- Purpose: carries two spinning bevel pinions across a rotating differential case and drives them round.
- Datum: the middle of the shaft, where the case's own axis crosses it at 90 degrees.
- Case: two 18.00 mm bores in line, from 45 to 57 mm on each side; outer faces at 58 mm. The shaft slides in from one end.
- Pinions: 18.00 mm bores from 21 to 43.8 mm on each side, turning at up to 2,100 rpm in splashed transmission fluid.
- Retention: a 5 mm spring pin, driven through case and shaft parallel to the case's axis, 50.5 mm from the datum on one side. It must carry none of the drive.
- Load: 35.7 kN from each pinion, centred 28 mm out, in opposite directions and square to the case's axis.
- Quantity: 200,000 a year.

Bending sets the limit. Each case bore carries 35.7 × 28 / 51 = 19.6 kN. With the pinion's load taken at one point, the stress is 19.6 kN × 23 mm / 567 mm³ = 795 MPa, and less once it spreads along the bore. That calls for 16MnCr5, carburised for wear and strength at the surface.

One diameter, 17.94 mm, runs the full 114 mm, so the shaft can be turned from bar, ground in one pass and pushed in from either end. It has 0.06 mm of clearance in every bore.

Two flats for each pinion, 0.8 mm deep, reach from 17 to 44 mm, past both ends of its bore, and let fluid in. They face along the case's axis, so the drive presses on full round sides.

The pin hole is 5.2 mm. Its 0.2 mm of play exceeds the shaft's, which keeps the drive off the pin. That end stays uncarburised, as only 3.9 mm of steel lies beyond the hole.

The model, in CadQuery:

```python
"""Cross shaft."""

import cadquery as cq

SHAFT_BORE = 18
PIN_Y = -50.5
CHAMFER = 1
RUN_PLAY = 0.06
SHAFT_L = 114  # ends just inside the bores, past the lock pin
PIN_HOLE, PIN_MOUTH = 5.2, 6.2  # clear of the pin, so that the shaft's bores take all of the drive
OIL_FLAT_DEPTH, OIL_FLAT_FROM, OIL_FLAT_TO = 0.8, 17, 44

r = (SHAFT_BORE - RUN_PLAY) / 2
oil_flats = (
    cq.Workplane("YZ")
    .rarray(2 * r, OIL_FLAT_FROM + OIL_FLAT_TO, 2, 2)
    .rect(2 * OIL_FLAT_DEPTH, OIL_FLAT_TO - OIL_FLAT_FROM)
    .extrude(r, both=True)
)
shaft = (
    cq.Workplane("XY")
    .cylinder(SHAFT_L, r)
    .edges("%CIRCLE")
    .chamfer(CHAMFER / 2)
    .cut(oil_flats)
    .copyWorkplane(cq.Workplane("XZ", origin=(0, -r, -PIN_Y)))
    .cskHole(PIN_HOLE, PIN_MOUTH, 90, depth=r)
    .copyWorkplane(cq.Workplane("ZX", origin=(0, r, -PIN_Y)))
    .cskHole(PIN_HOLE, PIN_MOUTH, 90, depth=r)
)

result = shaft
```
